We need the long middle piece of a hollow drive shaft that runs down a robot's forearm. It joins two C45 end pieces into one shaft. Their journals and splines are induction-hardened and ground after joining.

Each end piece has a spigot of Ø69.9, 10 long, and a shoulder of Ø82; the two shoulder faces are 1,043 mm apart. A second shaft, up to Ø54, passes through the inside at assembly and then turns there at its own speed. The assembled shaft slides through a Ø96 opening in the forearm. Its bearings are 1,079 mm apart.

It carries 46 N m at the peak and turns at up to 1,900 rpm, in a dry, closed space. Low weight helps, because the forearm hangs far out. Quantity: 300 a year.

Precision tube of 76 × 3 mm, sawn to 1,043, does this with little further machining. Drawn tube of this size holds its Ø70 bore only to about ±0.35, and a tight one, at 69.65, doesn't go over the Ø69.9 spigots. So any end that is tighter than Ø70 is bored to Ø70, 11 deep. A wide one, at 70.35, has 0.45 of play on the spigot, so the welding jig must centre the tube by its outside. The bore clears the inner shaft by 8 mm all round.

Torque hardly loads it: 46 N m on a section modulus of 24.2 cm³ is 1.9 MPa, and the tube winds up by 0.04°. Whirling matters more on a long, fast shaft. At 5.4 kg/m over 1,079 mm the first bending speed is about 10,800 rpm, more than five times the running speed. A solid bar of that diameter would weigh 37 kg; this tube weighs 5.6.

The material is S235, as it welds readily; the C45 ends have to be preheated. Only the ends are hardened afterwards, so the tube can stay soft. At Ø76 it stays below the Ø82 shoulders, which leaves a step for the weld and keeps the tube clear of the Ø96 opening.

The part in OpenSCAD (millimetres):

```openscad
// Outer tube, along z, which is counted from the robot's elbow: the two shoulder faces lie at z = 263 and z = 1306.

$fn = 192;

eps = 0.01;

// diameter, bore, from, to
d = 76;
bore = 70;
start = 263;
end = 1306;

module build_tube() {
    translate([0, 0, start])
        difference() {
            cylinder(d = d, h = end - start);
            translate([0, 0, -eps])
                cylinder(d = bore, h = end - start + 2 * eps);
        }
}

build_tube();
```
